This is the driven gear of a spur pair in a robot's forearm drive. The arm welds in two shifts and reverses constantly.

- Driver: 28 teeth, module 1, 20° pressure angle, its axis 40 mm away. Its teeth begin 4 mm above the datum and run on past this part.
- Shaft: 12 mm, with a 4 × 4 × 12 mm key.
- Datum: the face of a bearing's inner ring, about 20 mm across, on which the part sits. Its outer ring stands level with it. An end washer 15.5 mm across clamps the part at 16 mm.
- Room: 57 mm across; its floor is level with the datum.
- Load: 6 N m peak, both ways, at up to 2,300 rpm, in grease.
- Make 200 a year.

Centre distance and module settle the teeth: 2 × 40/1 − 28 = 52, with a tip diameter of 54 mm. That leaves 1.5 mm to the wall.

The teeth are 13 mm wide, of which 10.5 mm meet the driver. The force is 6/0.026 = 230 N, and the root stress about 230 / (10.5 × 1 × 0.41) = 54 MPa. Wear from constant reversing matters more, so I hob the gear in 42CrMo4 and harden it, then grind the bore to bring it back to 12 mm.

On each side a 17 mm boss stands 1.5 mm proud. Only the bosses are clamped, and the teeth stay clear of the floor and the bearing's outer ring. The keyway is broached to 7.8 mm from the axis. Each tooth is thinned by 0.06 mm, so the pair doesn't bind.

The part in CadQuery (millimetres):

```python
"""J4 wheel."""

import math
import cadquery as cq


def cos(degrees):
    return math.cos(math.radians(degrees))


def sin(degrees):
    return math.sin(math.radians(degrees))


def polar(r, a):
    return (r * cos(a), r * sin(a))


J4_MODULE = 1
J4_WHEEL_TEETH = 52


def tip(module, teeth):
    return module * (teeth + 2)


def tooth_gap(module, teeth, start, end):
    """The gap on +x between two teeth of a 20 degree involute gear."""
    backlash = 0.06 * module
    pitch_r, root_r = module * teeth / 2, module * (teeth / 2 - 1.25)
    base_r, out_r = pitch_r * cos(20), pitch_r + 1.3 * module

    def involute(r):
        return math.degrees(math.sqrt(max(r * r / base_r ** 2 - 1, 0)) - math.acos(min(base_r / r, 1)))

    def half_gap(r):
        return math.degrees((math.pi * module + 2 * backlash) / 4 / pitch_r) - involute(pitch_r) + involute(r)

    foot_r = root_r + 0.35 * module
    left, right = ([polar(r, side * half_gap(r)) for r in (foot_r, pitch_r, out_r)] for side in (1, -1))
    return (
        cq.Workplane("XY", origin=(0, 0, start))
        .moveTo(*left[0])
        .threePointArc(left[1], left[2])
        .lineTo(*right[2])
        .threePointArc(right[1], right[0])
        .threePointArc((root_r, 0), left[0])
        .close()
        .extrude(end - start)
    )


J4_WHEEL_WIDE = 16
start, end = 1.5, J4_WHEEL_WIDE - 1.5
hub, bore = 17, 12
key, keyway_to = 4, 7.8
edge = 0.3

# turned blank, with its outer edges broken
gear = (
    cq.Workplane("XY", origin=(0, 0, start))
    .circle(tip(J4_MODULE, J4_WHEEL_TEETH) / 2)
    .extrude(end - start)
    .edges("%CIRCLE")
    .chamfer(edge)
    .union(cq.Workplane("XY").circle(hub / 2).extrude(J4_WHEEL_WIDE))
    .cut(cq.Workplane("XY").circle(bore / 2).extrude(J4_WHEEL_WIDE))
    .faces("<Z or >Z")
    .edges()
    .chamfer(edge)
)

# teeth
gap = tooth_gap(J4_MODULE, J4_WHEEL_TEETH, start, end).val()
gaps = (
    cq.Workplane("XY")
    .polarArray(0, 180 / J4_WHEEL_TEETH, 360, J4_WHEEL_TEETH)
    .eachpoint(lambda loc: gap.moved(loc))
)
gear = gear.cut(gaps)

# DIN 6885
keyway = cq.Workplane("XY", origin=(0, 0, -10)).box(keyway_to, key, 60, centered=(False, True, False))

result = gear.cut(keyway)
```
